- Plug contact at the end of a surge cartridge, joined inside to a lead.
- Datum: the cartridge's middle, measured outwards, and its rear face, measured forwards; mm.
- Slots in two plastic walls, at 17.6 to 18.6 and 21.1 to 22.4 outwards. Both run from 9.9 to 16.1 forwards, and a lid closes them.
- Between the walls there is free room behind the slots, to 7 forwards.
- Socket: two sprung jaws, 4.8 wide, centred at 26.8 outwards, made for a blade 1 thick.
- Inner lead: either a copper braid or a brass strip lapping 5 mm, starting at 12 outwards.
- Plug friction 13 N, along the rear-to-front direction; the blade must not shift outwards or inwards.
- Surge 40 kA, 8/20 µs.
- 400,000 a year, one shape for both leads.

A flat blank does everything asked, so one stroke of a die makes it from 1 mm brass. Brass accepts both the welded braid and the brazed strip; tin plating follows the brazing, but comes before the bare braid is welded on.

The shank is 6 mm wide, 0.1 mm clear at each side of the slots. It runs from 12 to 29 mm outwards: the inner end gives either lead its lap, and the outer end stands 6.6 mm out of the case and covers nearly all of the jaws' width.

A small ear projects 1.8 mm to the rear between the two walls, with about 0.2 mm at each side. It stops the blade sliding in or out, without a rivet or glue.

At 13 N, acting 4.4 mm beyond the outer wall, bending is about 10 MPa. The 6 mm² section warms by roughly 12 K in a 40 kA pulse. Corners are rounded to 0.5 mm, except the two inner ones, where the ear meets the shank. There 0.5 mm is too much: with the blade centred in its slots, such a rounding touches their rear edges and leaves no gap. These two corners are rounded to 0.25 mm, which leaves 0.09 mm.

The model, in FreeCAD:

```python
"""Blade."""

import FreeCAD as App
import Part
from FreeCAD import Vector

BLADE_T = 1
SHANK_X0, SHANK_X1, BLADE_EAR, BLADE_TAIL, BLADE_TIP = 10, 16, 8.2, 12, 29

BLADE_CORNERS = [Vector(x, y, -BLADE_T / 2) for x, y in (
    (SHANK_X0, BLADE_TAIL), (SHANK_X1, BLADE_TAIL), (SHANK_X1, BLADE_TIP), (SHANK_X0, BLADE_TIP),
    (SHANK_X0, 20.9), (BLADE_EAR, 20.9), (BLADE_EAR, 18.8), (SHANK_X0, 18.8))]

profile = Part.Face(Part.makePolygon(BLADE_CORNERS + BLADE_CORNERS[:1]))
blade = profile.extrude(Vector(0, 0, BLADE_T))

def at_ear_root(edge):
    """Whether an edge stands in one of the two inner corners between ear and shank."""
    at = edge.BoundBox.Center
    return abs(at.x - SHANK_X0) < 0.01 and BLADE_TAIL + 1 < at.y < BLADE_TIP - 1


# round every upright edge, but the ear's inner corners less, to clear the slots' rear edges
for radius, inner in ((0.5, False), (0.25, True)):
    blade = blade.makeFillet(radius, [e for e in blade.Edges if e.BoundBox.ZLength > BLADE_T / 2 and at_ear_root(e) == inner])

result = blade
Part.show(result)
```
